Two posts under each pallet-lifting bar keep it upright as it rises 40 mm; the shop needs 600 posts a year. Heights are measured downward from the bar's underside. A 25 mm thick stiffener there has a 30.00 mm bore for the post, and an M8 screw comes down through the bar. With the bar lowered, the post runs through two greased bronze bushes, bored to 30.00 mm, at 28 to 46 mm and 80 to 98 mm. The rails lie 190 mm down. Each bar carries 750 kg at a line 13 mm to the side of its two posts, so each post takes 48 N m. Braking adds 0.45 kN sideways, 15 mm above the underside. Dust and splinters fall on the posts.

The raised bar sets the length. The lower bush then ends 138 mm below the underside, so a post of 142 mm still fills it and stands out 4 mm below.

Braking acts 92 mm above the upper bush's middle at full height, which adds 41 N m to the 48. On a 30 mm post that makes 89,000 / 2,620 = 34 MPa, so plain C45 is ample; stiffness and wear matter more.

The sliding length is ground to 29.89 mm and gets 0.015 mm of hard chrome a side. At 29.92 mm it has 0.08 mm of play in the bush, and a surface that dust does not score quickly.

The top 25 mm stays at 30.04 mm, masked from the chrome, and is pressed into the stiffener. An M8 thread in the end secures it. Chamfers at both ends lead the post in, and a short taper below the seat joins it to the sliding length. It is turned from both ends, then ground.

CAD program (build123d, mm):

```python
"""Guide post. z runs up from its lower end; the bar's underside lies at z = 142."""

import math
from collections import namedtuple
from build123d import *

SPINE = (50, 536, 25)
POST, POST_PLAY, POST_CHROME, POST_PRESS = (30, 142), 0.08, 0.015, 0.04  # the play is what the chrome leaves
COARSE = {3: 0.5, 4: 0.7, 5: 0.8, 6: 1, 8: 1.25, 10: 1.5, 12: 1.75}
Drilled = namedtuple("Drilled", "at along d depth pitch blind sink reamed", defaults=(0, False, 0, False))


def blind(points, along, d, depth):
    return [Drilled(p, along, d, depth, COARSE[d], True) for p in points]


def pilot(hole):
    """The drill that goes before a tap or a reamer, and how far it runs on in a blind hole."""
    return (hole.d - 0.2, 0.5) if hole.reamed else (round(hole.d - hole.pitch + 0.001, 1), 3 * hole.pitch)


def drill(holes):
    """Cuts the holes; threads are plain, at the major diameter, and a blind one ends in its drill's point."""
    tools = []
    for h in holes:
        r = h.d / 2
        mouth = [(h.sink / 2, 0), (r, h.sink / 2 - r)] if h.sink else [(r, 0)]
        floor = [(0, h.depth)]
        if h.blind:
            core, deep = pilot(h)[0] / 2, h.depth + pilot(h)[1]
            floor = [(core, h.depth), (core, deep), (0, deep + core / math.tan(math.radians(59)))]
        tools.append(Plane(h.at, z_dir=h.along).location * Solid.revolve(section([(0, 0), *mouth, (r, h.depth), *floor]), 360, Axis.Z))
    add(tools, mode=Mode.SUBTRACT)


def section(points):
    return Face(Wire.make_polygon([(r, 0, z) for r, z in points]))


def turn(points, mode=Mode.ADD):
    """Revolves a half section of (radius, z) about z."""
    revolve(section(points), Axis.Z, mode=mode)


POST_R, POST_SEAT_R, POST_SEAT_Z = (POST[0] - POST_PLAY) / 2 - POST_CHROME, (POST[0] + POST_PRESS) / 2, POST[1] - SPINE[2]
POST_EDGE = [(POST_R - 1, 0), (POST_R, 1), (POST_R, POST_SEAT_Z - 1), (POST_SEAT_R, POST_SEAT_Z), (POST_SEAT_R, POST[1] - 1), (POST_SEAT_R - 1, POST[1])]
POST_HOLES = blind([(0, 0, POST[1])], (0, 0, -1), 8, 16)

with BuildPart() as post:
    turn([(0, 0), *POST_EDGE, (0, POST[1])])
    drill(POST_HOLES)

result = post.part
```
